Two of a robot's wrist axes each end in a spur train, whose last and largest wheel is wanted here. It meshes with an idler of module 2.5, 36 teeth and 18 mm width, 140 away. Its shaft is 30 thick and has two opposite keys, 8 wide and 32 long, that stand 3 proud. Measured back from the shaft's end, the keys lie from 3 to 35, the idler lies from 0 to 18, and at 36 the wheel must press on what sits there: on one axis a 48 mm sleeve, on the other the inner ring of a taper roller bearing 32006, which turns its small end and its cage to the wheel, and whose outer ring begins at a diameter of 47. On the first axis a reducer's 48.1 opening surrounds the shaft from 29 to 36. On that second axis a plate with a 49 opening surrounds the shaft from 31 to 36, with screw heads to 25. The shaft's end has an M6 thread. Torque is 81 Nm, 202 at peak, in semi-fluid grease. Sixty are needed a year.

Centres of 140 at module 2.5 make 112 teeth in all, so this wheel has 76 and is 195 over its tips. At peak the teeth pass 202 / 0.095 = 2.1 kN over a face of 18. I turn and hob it from 16MnCr5, then case-harden it and grind bore and flanks.

The keys need more length than the toothed rim offers, so a hub continues to 36. On two keys with 24 mm of straight flank each, the peak gives 6,733 / (3 x 24) = 94 MPa, or 125 if only three quarters of the flanks bear. The two keyways lie opposite each other.

The hub is 46 thick, which clears the plate's opening by 1.5 all round and the reducer's by 1.05, and leaves 4.7 of metal over the keyways. Its last 3 mm step down to 35, so that it presses on the inner ring and stays clear of the outer and of the cage. A step to 40 would clear the outer ring too, but a 32006 allows a shoulder of 35 at most on its small end, and 40 is 5 over that. The keyways part that end into two arcs, which still press on the ring. The keys reach 2 mm into that step and stand 36 across, also too much for the cage, so I ask the shaft's designer to have their tops ground 1 lower over those 2 mm on that axis. Only their round ends lose height, and the 24 mm of straight flank stay whole. The rim ends at 18, 7 short of the screw heads. A washer and screw on the shaft's end hold the wheel.

The model, in CadQuery:

```python
"""Train wheel."""

import math
import cadquery as cq

LONG_KEY_W = 8  # long keys lie in opposite pairs
WRIST_MODULE = 2.5
TRAIN = (24, 36, 76)
TRAIN_W = 18
MAIN_D = 30
HUB_D = 46
HUB_L = 36

count = TRAIN[2]
width = TRAIN_W
edge = 0.5
backlash = 0.1


def toothed(sketch, module, count, backlash):
    """Involute wheel of 20 degrees, with a gap on +x."""
    pitch, pressure = module * count / 2, math.radians(20)
    base, root, tip = pitch * math.cos(pressure), pitch - 1.25 * module, pitch + module
    foot = max(base, root + 0.3 * module)
    middle = (foot + tip) / 2

    def half_gap(r):
        roll = math.acos(min(base / r, 1))
        return math.pi / 2 / count + backlash / 2 / pitch + math.tan(roll) - roll - math.tan(pressure) + pressure

    def spot(r, k, side, less=0):
        angle = k * math.tau / count + side * (half_gap(r) - less / r)
        return (r * math.cos(angle), r * math.sin(angle))

    for k in range(count):
        start = spot(tip, k, -1)
        sketch = sketch.lineTo(*start) if k else sketch.moveTo(*start)
        sketch = (
            sketch.threePointArc(spot(middle, k, -1), spot(foot, k, -1))
            .lineTo(*spot(root, k, -1, 0.12 * module))
            .lineTo(*spot(root, k, 1, 0.12 * module))
            .lineTo(*spot(foot, k, 1))
            .threePointArc(spot(middle, k, 1), spot(tip, k, 1))
        )
    return sketch.close()


tip_r = WRIST_MODULE * (count + 2) / 2
hub_r = HUB_D / 2
end_r = (MAIN_D + 5) / 2  # the end clears the cage of the taper roller bearing
bore_r = MAIN_D / 2

# A round piece along z, with a lead-in on each edge that stands out
gear = (
    cq.Workplane("XZ")
    .polyline([
        (bore_r + edge, 0),
        (tip_r - edge, 0),
        (tip_r, edge),
        (tip_r, width - edge),
        (tip_r - edge, width),
        (hub_r, width),
        (hub_r, HUB_L - 3 - edge),
        (hub_r - edge, HUB_L - 3),
        (end_r, HUB_L - 3),
        (end_r, HUB_L - edge),
        (end_r - edge, HUB_L),
        (bore_r + edge, HUB_L),
        (bore_r, HUB_L - edge),
        (bore_r, edge),
    ])
    .close()
    .revolve(360, (0, 0, 0), (0, 1, 0))
)

# Opposite keyways
reach = bore_r + 3.3  # DIN 6885
gear = gear.cut(cq.Workplane("XY").rect(2 * reach, LONG_KEY_W).extrude(HUB_L))

# Gaps between the teeth
blank = cq.Workplane("XY").circle(WRIST_MODULE * (count + 6) / 2)
gaps = toothed(blank, WRIST_MODULE, count, backlash).extrude(width)
gear = gear.cut(gaps)

result = gear
```
